- Body of a servo motor: it centres the stator, brake and both end shields, and leads the heat away.
- Datum: front end face. Angles are seen from the rear.
- Front flange: 89.4 mm square, spigot for a 79 mm bore, 6 mm long. M4 screws on a 94 mm circle at 60°, 150°, 240°, 330°; 3 mm dowel at radius 45.3 mm, 114°.
- Stator: 80.09 mm across, from 22.1 to 97.7 mm, with a keyway at 270°. It reacts 11.15 N m at up to 125 °C.
- Brake: 80.4 mm across, from 124.1 to 141.1 mm; a 3 mm pin at 270°, 128.3 mm, clocks it.
- Rear shield: face at 154.1 mm, spigot for an 80.5 mm bore. M3 screws on a 92 mm circle at 60°, 120°, 240°, 300°; M4 on 94 mm at 30°, 150°, 210°, 330°; 3 mm dowel at radius 44 mm, 290°.
- Four M6 mounting screws on a 100 mm circle at 45° pass outside; heads need 12 mm.
- 10,000 a year.

Every section along this tube can be the same outside, so it is a 6063-T6 extrusion, cut to 154.1 mm and machined inside. It has no draft to turn away. The wall beside the stack is 2.9 mm at its thinnest.

That thin place is the root of the corner channels. Their 7 mm radius is centred on the M6 screws, which gives each head a 14 mm way.

The bores grow toward the rear: 79, 80, then 80.5 mm. One clamping from the rear can cut all three, and the first step is the shoulder that stops the stator.

Cold, the stack is gripped by 0.09 mm. At 125 °C the aluminium has outgrown it by 80 x 11e-6 x 105 = 0.09 mm, so hardly any grip is left. A 3 mm pin hole through the underside keeps the stack from turning: 11.15 N m at 40 mm is 279 N, or 39 MPa of shear in the pin. The keyway would still let the stack slide rearward, so it is also bonded in with retaining compound. The brake's pin hole lies in line with it.

CAD program (CadQuery, mm):

```python
"""Housing."""

import math
import cadquery as cq

FRAME = 89.4
HALF = FRAME / 2
LEAD_IN, HOLE_LEAD_IN = 0.5, 0.3
SCREW_R = 47
FLANGE_SCREWS = (60, 150, 240, 330)
COVER_SCREWS = (30, 150, 210, 330)
SHIELD_SCREW_R, SHIELD_SCREWS = 46, (60, 120, 240, 300)
DOWEL_D = 3
DOWEL_IN = 7
REAR_DOWEL_IN = 6  # tight in the shield, whose hole it shuts, and free in the housing
FRONT_DOWEL, REAR_DOWEL = (45.3, 114), (44, 290)  # radius and angle
PITCH = {2.5: 0.45, 3: 0.5, 4: 0.7, 5: 0.8}
FLANGE_T = 9.9
HOUSING_END = 164
HOUSING_L = HOUSING_END - FLANGE_T
CHANNEL, CHANNEL_R, EDGE_R = 28.3, 7, 1.5
FLUTE_FROM, FLUTE_DEEPEST, FLUTE_TO, FLUTE_DEPTH = 9.5, 16.5, 18.5, 3.5  # two along each side
FRONT_BORE = 79
STATOR_D = 80
REAR_BORE = 80.5
HOUSING_TAPS = {4: (13, 17), 3: (9.5, 12.5)}  # depth of thread and of hole
SECTIONS = 3
CORE_SHEET_T, SECTION_SHEETS = 1.2, 21  # the rotor's sheets; its core is as long as the stator's stack
SECTION_L = SECTION_SHEETS * CORE_SHEET_T
STACK_L = SECTIONS * SECTION_L
STACK_AT = 32
STACK_END = STACK_AT + STACK_L
STATOR_PIN_L = 6
STATOR_PIN_AT = STACK_AT + STACK_L / 2
BRAKE_L = 23
BRAKE_END = 157
BRAKE_AT = BRAKE_END - BRAKE_L
BRAKE_KEYWAY_L = 6
BRAKE_DRAW = 0.3
BRAKE_PIN_AT = BRAKE_AT + BRAKE_KEYWAY_L - BRAKE_DRAW - DOWEL_D / 2


def sin(angle):
    return math.sin(math.radians(angle))


def cos(angle):
    return math.cos(math.radians(angle))


def tan(angle):
    return math.tan(math.radians(angle))


def polar(radius, angle):
    return radius * cos(angle), radius * sin(angle)


def ring_of(radius, angles):
    return [polar(radius, angle) for angle in angles]


def outline(corners):
    """A closed wire through corners (x, y, radius)."""
    wire = cq.Wire.makePolygon([cq.Vector(x, y, 0) for x, y, _ in corners], close=True)
    for radius in sorted({corner[2] for corner in corners}):
        spots = [corner[:2] for corner in corners if corner[2] == radius]
        wire = wire.fillet2D(radius, [v for v in wire.Vertices() if any(math.dist((v.X, v.Y), spot) < 1e-4 for spot in spots)])
    return wire


def revolved(*corners):
    """A half section through (radius, z), revolved about z."""
    return cq.Workplane("XZ").polyline(corners).close().revolve(360, (0, 0), (0, 1))


def drilled(diameter, depth, tapped=0, thread=0):
    """A blind hole from z = 0 down, with lead-in and drill point; it may be tapped or reamed to a larger size at its mouth."""
    r, wide = diameter / 2, (thread or diameter) / 2
    mouth = [(wide + HOLE_LEAD_IN, 0), (wide, -HOLE_LEAD_IN)] + ([(wide, -tapped), (r, -tapped)] if tapped else [])
    return revolved((0, 0), *mouth, (r, -depth), (0, -depth - r / tan(70)))


def tapped_hole(thread, tapped, depth):
    return drilled(thread - PITCH[thread], depth, tapped, thread)


def from_front(hole, points):
    """Holes that are drilled toward the rear."""
    tool = hole.rotate((0, 0, 0), (1, 0, 0), 180).val()
    return cq.Workplane("XY").pushPoints(points).eachpoint(lambda place: tool.moved(place), True)


def from_rear(hole, points):
    """Holes that are drilled toward the front."""
    tool = hole.val()
    return cq.Workplane("XY", origin=(0, 0, HOUSING_L)).pushPoints(points).eachpoint(lambda place: tool.moved(place), True)


def frame_corners(reach, upright, side, top):
    """A square with a channel in each corner, which leaves room for the mounting screws."""
    right = [(upright, -reach, EDGE_R), (upright, -side, CHANNEL_R), (reach, -side, EDGE_R), (reach, side, EDGE_R), (upright, side, CHANNEL_R), (upright, top, EDGE_R)]
    return right + [(-x, y, radius) for x, y, radius in reversed(right)]


HOUSING_CORNERS = frame_corners(HALF, CHANNEL, CHANNEL, HALF)


def housing_outline():
    flute = [(HALF, FLUTE_FROM, 2), (HALF - FLUTE_DEPTH, FLUTE_DEEPEST, 1), (HALF, FLUTE_TO, 0.8)]
    right = HOUSING_CORNERS[:3] + [(x, -y, radius) for x, y, radius in reversed(flute)] + flute + HOUSING_CORNERS[3:6]
    return outline(right + [(-x, y, radius) for x, y, radius in reversed(right)])


HOUSING_PINS = [(0, station - FLANGE_T) for station in (STATOR_PIN_AT, BRAKE_PIN_AT)]

shoulder, seat_end = STACK_AT - FLANGE_T, STACK_END + 1 - FLANGE_T

# Spigot seats, and the stator's seat with its shoulder
bore = revolved((0, 0), (FRONT_BORE / 2 + LEAD_IN, 0), (FRONT_BORE / 2, 1), (FRONT_BORE / 2, shoulder), (STATOR_D / 2, shoulder),
                (STATOR_D / 2, seat_end), (REAR_BORE / 2, seat_end + 1), (REAR_BORE / 2, HOUSING_L - 1),
                (REAR_BORE / 2 + LEAD_IN, HOUSING_L), (0, HOUSING_L))

housing = (
    cq.Workplane("XY")
    .add(housing_outline())
    .toPending()
    .extrude(HOUSING_L)
    .cut(bore)
    .cut(from_front(tapped_hole(4, *HOUSING_TAPS[4]), ring_of(SCREW_R, FLANGE_SCREWS)))
    .cut(from_rear(tapped_hole(4, *HOUSING_TAPS[4]), ring_of(SCREW_R, COVER_SCREWS)))
    .cut(from_rear(tapped_hole(3, *HOUSING_TAPS[3]), ring_of(SHIELD_SCREW_R, SHIELD_SCREWS)))
    .cut(from_front(drilled(DOWEL_D - 0.2, DOWEL_IN + 2, DOWEL_IN, DOWEL_D), [polar(*FRONT_DOWEL)]))
    .cut(from_rear(drilled(DOWEL_D + 0.1, REAR_DOWEL_IN + 1), [polar(*REAR_DOWEL)]))
    .copyWorkplane(cq.Workplane("XZ", origin=(0, -HALF, 0)))
    .pushPoints(HOUSING_PINS)
    .cskHole(DOWEL_D, DOWEL_D + 2 * HOLE_LEAD_IN, 90, STATOR_PIN_L)
)

result = housing
```
